Over the ankle joint of an artificial leg goes a sleeve that keeps splashes and sock fibres out, 250 a year. The datum is the underside of a steel base, 34 mm across and 5 mm high. Above it, from 8 to 24 mm, sits a round tube holder 39 mm across, which a fitter tilts by up to 7 degrees about a point 5 mm below the datum. He turns four M8 set screws, spaced at 90 degrees, the first straight at the back, with a 4 mm hexagon key; its path drops outward by 14 degrees and is 15 mm above the datum at 20 mm from the axis. Below the datum stands a casing 49 mm long and 37 mm wide, reaching 31 mm to the back; 39 mm down it ends on a flange 57 mm long and 47 mm wide, which reaches 34 mm to the back, has its two rear corners cut off aslant and narrows from there to 40 mm near the front. With the holder removed, the sleeve must pull off by hand.

The tube holder tilts after the sleeve is on, and the top edge then moves by about 3 mm. A stiff cover would gape or block it. I mould this one in EPDM rubber, which stands rain and sun, with a wall of 1.5 mm (little over 1 mm on the steep shoulder at the back) that simply follows.

It is 62 mm high. The lower rim is a plain ellipse of 58.5 × 47 mm and rests on the flange by at least 0.5 mm all round; the top narrows to 42 mm, so that its inside just meets the 39 mm holder. A rim 48 mm wide and as full as the wall above it would miss the flange's two slanting rear corners: on each side a slit up to 0.9 mm wide and 12 mm long would let fibres in. Further forward, where the flange narrows, each side would have a second slit, up to 0.15 mm wide and 7 mm long. An ellipse 48 mm wide would rest by only 0.1 mm at the sides, which is less than moulded rubber can be trusted to keep. Above the rim the wall grows fuller to clear the casing, by up to 0.8 mm at the rear corners; the soft rim stretches by that much as it comes off the mould's core.

Something has to keep it from riding up. A web inside, 1.5 mm thick, has a hole of 33.4 mm that is stretched over the 34 mm steel base just above the datum. It holds by that grip alone and pulls off by hand. It also divides the mould's core, which has to come out from both ends.

Four holes of 8.5 mm lie on the paths of the key and leave about 2 mm round it; when the holder is tilted, the soft wall gives the rest.

CAD program (FreeCAD, mm):

```python
"""Ankle cover. The origin lies on the axis, 105 under the steel base's underside (the brief's datum); z is up and +x is the back."""

import math
import FreeCAD as App
import Part
from FreeCAD import Vector

LEAD = 0.3
DOME_R, DOME_D, DOME_RIM = 20, 34, 0.7
PYRAMID_W, PYRAMID_D, PYRAMID_H, UNDERCUT = 17, 20, 10.5, 14
DOME_CENTRE = DOME_RIM - math.sqrt(DOME_R**2 - (DOME_D / 2) ** 2)
PYRAMID_NECK = DOME_CENTRE + math.sqrt(DOME_R**2 - (PYRAMID_D / 2) ** 2)
PYRAMID_TOP = PYRAMID_NECK + PYRAMID_H
SET_SCREW_DROP = 5
PYRAMID_BASE = 5
CASING_TOP = 110
COVER_ROWS = [(66, -24, 34.5, 23.5, 2), (92, -22, 33.5, 23, 2.4), (103, -21.5, 33, 22, 2.4), (109, -21.3, 30, 21.6, 2.25), (113, -21.1, 24, 21.2, 2.1), (118, -21, 21, 21, 2), (128, -21, 21, 21, 2)]  # the rim is an ellipse, so that it rests on the flange all round
COVER_WALL, COVER_GRIP, COVER_WEB, KEY_HOLE = 1.5, 0.6, CASING_TOP - PYRAMID_BASE + LEAD, 8.5
UP = Vector(0, 0, 1)


def spline(points, start, end):
    """A smooth cubic edge through points at the parameters 0, 1, 2..., with the derivatives start and end at its ends."""
    last = len(points) - 1
    second, second_last = points[0] + start * (1 / 3), points[-1] - end * (1 / 3)
    diagonal = [3.5] + [4.0] * (last - 3) + [3.5]
    inner = [p * 6 for p in points[1:-1]]
    inner[0] = inner[0] - second * 1.5
    inner[-1] = inner[-1] - second_last * 1.5
    for i in range(1, len(inner)):
        diagonal[i] -= 1 / diagonal[i - 1]
        inner[i] = inner[i] - inner[i - 1] * (1 / diagonal[i - 1])
    inner[-1] = inner[-1] * (1 / diagonal[-1])
    for i in range(len(inner) - 2, -1, -1):
        inner[i] = (inner[i] - inner[i + 1]) * (1 / diagonal[i])
    poles = [points[0], second] + inner + [second_last, points[-1]]
    curve = Part.BSplineCurve()
    curve.buildFromPolesMultsKnots(poles, [4] + [1] * (last - 1) + [4], [float(k) for k in range(last + 1)], False, 3)
    return curve.toShape()


def section(z, x0, x1, half, n):
    """The outline at height z: x0 to x1 long, half to each side. n: 2 an ellipse, 3 full, 6 nearly square."""
    x, reach = (x0 + x1) / 2, (x1 - x0) / 2
    edges = []
    for side in (1, -1):
        fine = []
        for k in range(401):
            t = k * math.pi / 400
            rise = abs(math.sin(t)) ** (2 / n) if 0 < k < 400 else 0
            fine.append(Vector(x + reach * math.copysign(abs(math.cos(t)) ** (2 / n), math.cos(t)), side * half * rise, z))
        run = [0]
        for a, b in zip(fine, fine[1:]):
            run.append(run[-1] + (b - a).Length)
        points, i = [fine[0]], 0
        for k in range(1, 12):
            s = run[-1] * k / 12
            while run[i + 1] <= s:
                i += 1
            points.append(fine[i] + (fine[i + 1] - fine[i]) * ((s - run[i]) / (run[i + 1] - run[i])))
        points.append(fine[-1])
        way = Vector(0, side * run[-1] / 12, 0)
        edges.append(spline(points, way, way * -1))
    return Part.Wire(edges)


def even(rows):
    """Rows at even steps, on curves that pass through the given ones and never overshoot them: a loft through uneven sections bulges."""
    steps = [math.hypot(b[0] - a[0], max(abs(v - u) for u, v in zip(a[1:4], b[1:4]))) for a, b in zip(rows, rows[1:])]
    rates = [[(v - u) / h for u, v in zip(a, b)] for a, b, h in zip(rows, rows[1:], steps)]
    slopes = [rates[0], *([2 * p * q / (p + q) if p * q > 0 else 0 for p, q in zip(a, b)] for a, b in zip(rates, rates[1:])), rates[-1]]
    out, count = [], min(max(round(sum(steps) / 10), 18), 32)
    for i in range(count):
        s, k = i * sum(steps) / (count - 1), 0
        while k < len(steps) - 1 and s > steps[k]:
            s, k = s - steps[k], k + 1
        t, h = s / steps[k], steps[k]
        out.append([(1 + 2 * t) * (1 - t) ** 2 * a + t * (1 - t) ** 2 * h * p + t * t * (3 - 2 * t) * b + t * t * (t - 1) * h * q for a, b, p, q in zip(rows[k], rows[k + 1], slopes[k], slopes[k + 1])])
    return out


def upright(rows, wall=0.0, past=1.0):
    """A smooth solid that stands on rows of height, front, back, half width and fullness.
    With wall: the room inside, which runs past both open ends."""
    if wall:
        inside = []
        for k, r in enumerate(rows):
            a, b = rows[max(k - 1, 0)], rows[min(k + 1, len(rows) - 1)]
            front, back, half = [wall * math.hypot(1, (b[i] - a[i]) / (b[0] - a[0])) for i in (1, 2, 3)]
            inside.append((r[0], r[1] + front, r[2] - back, r[3] - half, r[4]))
        inside[0] = (inside[0][0] - past, *inside[0][1:])
        inside[-1] = (inside[-1][0] + past, *inside[-1][1:])
        rows = inside
    return Part.makeLoft([section(*r) for r in even(rows)], True, False, False, 8)


def set_screw_tips():
    """Where the four set screws bear on a pyramid's faces, from the dome's centre, and the way that each backs out."""
    slope = math.radians(UNDERCUT)
    tip = Vector(PYRAMID_W / 2 - SET_SCREW_DROP * math.tan(slope), 0, PYRAMID_TOP - DOME_CENTRE - SET_SCREW_DROP)
    way = Vector(math.cos(slope), 0, -math.sin(slope))
    turns = [App.Rotation(UP, angle) for angle in (0, 90, 180, 270)]
    return [(turn.multVec(tip), turn.multVec(way)) for turn in turns]


KEY_HOLES = [Part.makeCylinder(KEY_HOLE / 2, 12, Vector(0, 0, CASING_TOP + DOME_CENTRE) + tip + way * 21, way * -1) for tip, way in set_screw_tips()]

web = Part.makeBox(100, 100, COVER_WALL, Vector(-50, -50, COVER_WEB))
web = web.cut(Part.makeCylinder((DOME_D - COVER_GRIP) / 2, COVER_WALL, Vector(0, 0, COVER_WEB)))  # the web is stretched over the pyramid's base

cover = upright(COVER_ROWS).cut(upright(COVER_ROWS, COVER_WALL).cut(web))
for hole in KEY_HOLES:
    cover = cover.cut(hole)

result = cover
Part.show(result)
```
